Inside the drum of a 72,000 rpm vacuum pump rotor stands a fixed part with two jobs: it holds the front bearing, and it guides gas along the drum's inside. Heights run from the base's floor toward the inlet; angles run the way the rotor turns, clockwise seen from the inlet.

- Base: 36 mm bore below the floor; M3 threads on 43 mm at 110, 210, 330°; two 6 mm gas ducts on 44 mm at 9 and 27°.
- Bearing: 16 x 5 mm, front face at 38 mm, pushed toward the inlet with 17 N at most: 14 N of preload and 3 N of rotor weight. It needs 0.05 mm of damped radial float.
- Shaft: 10 mm before the bearing, 12 mm behind.
- Rotor: 56 mm drum bore from 1.5 to 28 mm, growing at speed; then a 32 mm hollow to 42 mm.
- Gas enters at the drum's open end and leaves by the ducts.
- Motor: 28 mm windings reach 1 mm above the floor; the core starts 2.5 mm below it.
- The motor room must vent, but not through the greased bearing.
- Quantity: 1,500 a year.

The bearing seat and the drag surface must both run true to the rotor, so one piece carries them. It is turned from 6061-T6, with the pilot and bearing bore cut in one chucking.

The drag surface is 55.6 mm across and 26 mm long, 0.2 mm from the drum. The gap can be this small because the drum grows away from it. Twelve left-hand channels, 3 mm wide and 1.5 mm deep, let the turning drum drag gas toward the inlet end. From there two 6 mm holes lead it down to the base's ducts.

A 28 mm nose reaches up to 40 mm. Its 16.1 mm seat gives the bearing its float, and two grooves hold O-rings squeezed from 1.5 to 1.3 mm as dampers. A 2 mm lip takes the 17 N.

A 3 mm hole in the nose, above the drag surface, vents the motor room past the bearing. The screw heads are sunk 6 mm, as the rotor passes 2 mm above that face. A 31 mm recess clears the windings.

The part in CadQuery (millimetres):

```python
"""Bearing carrier. z = 0 is the face on the base's floor; z runs away from the inlet, so heights above the floor are negative."""

from math import cos, radians, sin
import cadquery as cq

LEAD_IN = 0.5
SLIP = 0.02  # play of a pilot, taken off the male part
MOTOR_D = 36
DUCT_D, DUCT_CIRCLE, DUCT_SPREAD = 6, 44, 9  # two ducts lead from inside the drum through the carrier to the foreline
FORELINE_ANGLE = 18
DUCT_ANGLES = FORELINE_ANGLE - DUCT_SPREAD, FORELINE_ANGLE + DUCT_SPREAD
DRUM_BORE = 56
RETURN_GAP = 0.2
CHANNELS = 12
CHANNEL_LEAD = 48
CHANNEL_W = 3
RETURN_DEEP = 1.5
BEARING_D = 16
FLOAT = 0.1
DAMPER_DEEP, DAMPER_W, DAMPER_AT = 1.3, 2, (1.1, 3.9)  # squeezed 13 %
CARRIER_L, CARRIER_D, CARRIER_BORE, CARRIER_PILOT = 40, 28, 20, 2
CARRIER_LIP, CARRIER_LIP_D, CARRIER_SEAT_L = 2, 13, 6.5
RETURN_D, RETURN_L = DRUM_BORE - 2 * RETURN_GAP, 26
CARRIER_ROOM_D, CARRIER_ROOM, BREATHER_D, BREATHER_Z = 31, 2.5, 3, -29
CARRIER_CIRCLE, CARRIER_ANGLES = 43, (110, 210, 330)  # uneven, so that it fits only with the ducts in line
CARRIER_SINK = (6.2, 6)
SMALL_HOLE = 3.4


def turned(*points):
    """Revolves a section of (diameter, z) points."""
    section = cq.Workplane("XZ").polyline([(d / 2, z) for d, z in points]).close()
    return section.revolve(360, (0, 0, 0), (0, 1, 0))


def on_circle(d, angles):
    return [(d / 2 * cos(radians(a)), d / 2 * sin(radians(a))) for a in angles]


def drag_channel(d, deep, start, lefthand=False):
    """One turn of a helical channel in a wall of this diameter."""
    helix = cq.Wire.makeHelix(CHANNEL_LEAD, CHANNEL_LEAD, d / 2, center=cq.Vector(0, 0, start), lefthand=lefthand)
    return (
        cq.Workplane("XZ")
        .moveTo(d / 2, start + CHANNEL_W / 2)
        .rect(2 * deep, CHANNEL_W)
        .sweep(cq.Workplane(obj=helix), isFrenet=True)
    )


lip = CARRIER_LIP - CARRIER_L
seat_end = lip + CARRIER_SEAT_L
seat_d = BEARING_D + FLOAT
pilot_d = MOTOR_D - SLIP

carrier = turned(
    (CARRIER_LIP_D, -CARRIER_L),
    (CARRIER_D - 2 * LEAD_IN, -CARRIER_L),
    (CARRIER_D, -CARRIER_L + LEAD_IN),
    (CARRIER_D, -RETURN_L),
    (RETURN_D, -RETURN_L),
    (RETURN_D, 0),
    (pilot_d, 0),
    (pilot_d, CARRIER_PILOT - LEAD_IN),
    (pilot_d - 2 * LEAD_IN, CARRIER_PILOT),
    (CARRIER_ROOM_D, CARRIER_PILOT),
    (CARRIER_ROOM_D, -CARRIER_ROOM),
    (CARRIER_BORE, -CARRIER_ROOM),
    (CARRIER_BORE, seat_end),
    (seat_d + 2 * LEAD_IN, seat_end),
    (seat_d, seat_end - LEAD_IN),
    (seat_d, lip),
    (CARRIER_LIP_D, lip),
)

for at in DAMPER_AT:
    groove = cq.Workplane("XY", origin=(0, 0, lip + at - DAMPER_W / 2)).circle(BEARING_D / 2 + DAMPER_DEEP).extrude(DAMPER_W)
    carrier = carrier.cut(groove)

# screw holes, sunk from the inlet side, and ducts
flange = cq.Workplane("XY", origin=(0, 0, -RETURN_L))
screws = on_circle(CARRIER_CIRCLE, CARRIER_ANGLES)
carrier = (
    carrier
    .cut(flange.pushPoints(screws).circle(SMALL_HOLE / 2).extrude(RETURN_L))
    .cut(flange.pushPoints(screws).circle(CARRIER_SINK[0] / 2).extrude(CARRIER_SINK[1]))
    .cut(flange.pushPoints(on_circle(DUCT_CIRCLE, DUCT_ANGLES)).circle(DUCT_D / 2).extrude(RETURN_L))
)

# the motor room breathes here, not through the bearing
breather = cq.Workplane("XZ", origin=(0, 0, BREATHER_Z)).circle(BREATHER_D / 2).extrude(-CARRIER_D)
carrier = carrier.cut(breather)

channel = drag_channel(RETURN_D, RETURN_DEEP, -CARRIER_L, lefthand=True)  # the drum drags the gas back toward its floor
for i in range(CHANNELS):
    carrier = carrier.cut(channel.rotate((0, 0, 0), (0, 0, 1), i * 360 / CHANNELS))

result = carrier
```
